- Job: the black cover over the keys of a wearable device. It frames four keys and four lamps and holds down the keypad, whose edge is the seal.
- Datum: centre of the strip's seat, level with the strip's top face.
- Seat: a recess 14.8 x 115.2 mm with 5.6 mm corners. Its ledge lies 1.8 mm down and surrounds a 10.6 x 111 mm opening.
- Keypad: a silicone sheet 12.4 x 112.8 mm, 0.8 mm thick when free, lying on the ledge. Its edge must be squeezed by a quarter.
- Keys: 8.4 mm across, at 33.5 and 50.5 mm to each side of the centre, moving up and down.
- Light guides: 2.2 mm across, at 25 and 42 mm to each side.
- The keypad has a dimple at its centre, 3.5 mm across and 0.4 mm deep.
- Load: fingers working 3 N switches. Sweat and light rain.
- 2,000 a year.

The squeeze sets the section. A sheet of 0.8 mm pressed by a quarter is 0.6 mm thick, so the strip is a 1.2 mm plate with a rim 0.6 mm high standing on the ledge. The rim fixes the squeeze whatever the pressure during bonding. It is 1 mm wide, which gives the adhesive a land all round and leaves 0.1 mm beside the keypad.

The outline is 14.6 x 115 mm, 0.1 mm inside the seat on each side, with 2° of draft. Key holes are 8.7 mm, for 0.15 mm of play all round, so that a key does not rub. Lamp holes are 2.3 mm. About 2.6 mm of plate remains outside the end keys.

I mould it in black polycarbonate, which is tough enough for a thin plate with eight holes. The gate goes in the middle of the back, where the keypad's dimple clears its stub and the visible face stays clean.

The model, in FreeCAD:

```python
"""Control strip."""

import math
import FreeCAD as App
import Part
from FreeCAD import Vector

STRIP = (14.6, 115, 1.2)
STRIP_CORNER = 5.5
STRIP_RIM = (1, 0.6)  # under its edge, bonded all round to the shell's ledge: wide, high
KEYS_Y, KEY_D = (-50.5, -33.5, 33.5, 50.5), 8.4
LAMPS_Y, LAMP_D = (-42, -25, 25, 42), 2.2


def tan(degrees):
    return math.tan(math.radians(degrees))


def rounded_rectangle(width, length, corner, z):
    """A closed wire with round corners, centred on the z axis at height z."""
    x, y = width / 2 - corner, length / 2 - corner
    arcs = [
        Part.makeCircle(corner, Vector(cx, cy, z), Vector(0, 0, 1), start, start + 90)
        for cx, cy, start in ((x, y, 0), (-x, y, 90), (-x, -y, 180), (x, -y, 270))
    ]
    edges = []
    for i, arc in enumerate(arcs):
        following = arcs[(i + 1) % 4]
        edges += [arc, Part.makeLine(arc.Vertexes[-1].Point, following.Vertexes[0].Point)]
    return Part.Wire(edges)


def drafted(size, corner, z0, z1, draft=1.0, grow=0.0):
    """A block with round corners, of that size (and grow more all round) at z0, which narrows toward z1."""
    wires = []
    for z, more in ((z0, grow), (z1, grow - abs(z1 - z0) * tan(draft))):
        wires.append(rounded_rectangle(size[0] + 2 * more, size[1] + 2 * more, corner + more, z))
    return Part.makeLoft(wires, True, True)


bottom = -STRIP[2] - STRIP_RIM[1]
strip = drafted(STRIP[:2], STRIP_CORNER, bottom, 0, 2)
strip = strip.cut(drafted(STRIP[:2], STRIP_CORNER, bottom, -STRIP[2], 2, -STRIP_RIM[0]))

holes = [Part.makeCylinder(KEY_D / 2 + 0.15, 2 - bottom, Vector(0, y, bottom - 1)) for y in KEYS_Y]
holes += [Part.makeCylinder(LAMP_D / 2 + 0.05, 2 - bottom, Vector(0, y, bottom - 1)) for y in LAMPS_Y]
strip = strip.cut(holes)

result = strip
Part.show(result)
```
